The shaft carries the magnet ring of a small brushless motor, at up to 0.42 N m and 3,400 rpm, and drives a claw plate at its front; 2,000 are made a year. From the front face of the front bearing (15 x 24 x 5 mm), rearward positive, the magnet ring with its 26 mm bore lies bonded from 7.5 to 25.5 mm and the rear bearing (8 x 19 x 6 mm) from 27 to 33 mm. Ahead of the datum a 12 mm lip seal runs from -5.3 to -2.3 mm, the claw plate with a 10 mm hole and flats 8 mm apart sits from -9.6 to -6.1 mm, a gear shaft with a 7 mm bore rides and slips on the nose from -13.6 to -9.6 mm, and a 3 mm rod turns separately through the whole length.

Two surfaces rub: the seal lip, at π × 0.012 × 57 = 2.1 m/s, and the nose under the gear shaft. Both want a hard ground skin, so the shaft is turned from 16MnCr5, case-hardened and ground.

Diameters rise from both ends to one 29 mm collar, so every part slides on from its own side. The magnet ring stops against the collar on a 25.97 mm seat, which leaves 0.03 mm for adhesive. Low shoulders of 17.5 and 11.4 mm touch only the inner rings of the bearings, whose journals are 15.01 and 8.006 mm for a light press.

Flats 7.96 mm apart drive the claw plate. They also run over the nose, which at 6.95 mm is too thin to be cut by them. A 3.6 mm bore clears the rod by 0.3 mm all round. At the flats 0.42 N m makes only about 4 MPa, so the neighbours, not strength, set the diameters.

CAD program (FreeCAD, mm):

```python
"""Rotor shaft. z runs rearward from the tip of the nose; the front face of the front bearing is at z = 13.6."""

import math
import FreeCAD as App
import Part
from FreeCAD import Vector

EDGE = 0.3  # edge break of turned pieces
JOURNAL, SMALL_JOURNAL = 0.01, 0.006  # k6, under a bearing's inner ring
BEARINGS = {"6005": (25, 47, 12, 32), "6904": (20, 37, 9, 25.5), "6804": (20, 32, 7, 23.8), "6902": (15, 28, 7, 19.2), "6802": (15, 24, 5, 17.9),
            "698": (8, 19, 6, 11.5), "686": (6, 13, 5, 8.2), "683": (3, 7, 3, 4.3)}  # bore, outside, width, inner ring's outside
SUN_PILOT_D = 7
SUN_PILOT_L = 4
ROD_WAY = 3.6
DRIVER_T = 3.5
DRIVER_BORE = 10
DRIVER_FLATS = 8
DRIVER_PLAY = 0.04
STACK_L = 14
ROTOR_BORE = 26
ROTOR_OVER = 2
ROTOR_SHAFT = [(SUN_PILOT_D - 0.05, SUN_PILOT_L, 0.5), (DRIVER_BORE - DRIVER_PLAY, DRIVER_T), (12, 6.1, 0.6), (15 + JOURNAL, BEARINGS["6802"][2], 0.5), (17.5, 0.5, 0.1), (29, 2),
               (ROTOR_BORE - 0.03, STACK_L + 2 * ROTOR_OVER, 0.5), (11.4, 1.5), (8 + SMALL_JOURNAL, BEARINGS["698"][2])]


def length(steps):
    return sum(step[1] for step in steps)


def contour(steps):
    """The (r, z) points of a stepped shaft, with a chamfer on every edge that stands out."""
    points, z = [], 0
    for k, (d, long, *more) in enumerate(steps):
        before, after = [(d - steps[i][0]) / 2 if 0 <= i < len(steps) else math.inf for i in (k - 1, k + 1)]
        first, last = [max(min(more[0] if more else EDGE, rise, long / 2), 0) for rise in (before, after)]
        points += [(d / 2 - first, z), (d / 2, z + first), (d / 2, z + long - last), (d / 2 - last, z + long)]
        z += long
    return [p for p, q in zip(points, [None] + points) if q is None or math.dist(p, q) > 1e-6]


def half_section(points):
    """The face between a contour and the axis, to revolve about z."""
    outline = [(0, points[0][1]), *points, (0, points[-1][1]), (0, points[0][1])]
    return Part.Face(Part.makePolygon([Vector(r, 0, z) for r, z in outline]))


ROTOR_FLAT = (DRIVER_FLATS - DRIVER_PLAY) / 2

shaft = half_section(contour(ROTOR_SHAFT)).revolve(Vector(0, 0, 0), Vector(0, 0, 1), 360)
shaft = shaft.cut(Part.makeCylinder(ROD_WAY / 2, length(ROTOR_SHAFT) + 2, Vector(0, 0, -1)))
for x in (ROTOR_FLAT, -ROTOR_FLAT - DRIVER_BORE):
    shaft = shaft.cut(Part.makeBox(DRIVER_BORE, DRIVER_BORE, length(ROTOR_SHAFT[:2]), Vector(x, -DRIVER_BORE / 2, 0)))

result = shaft
Part.show(result)
```
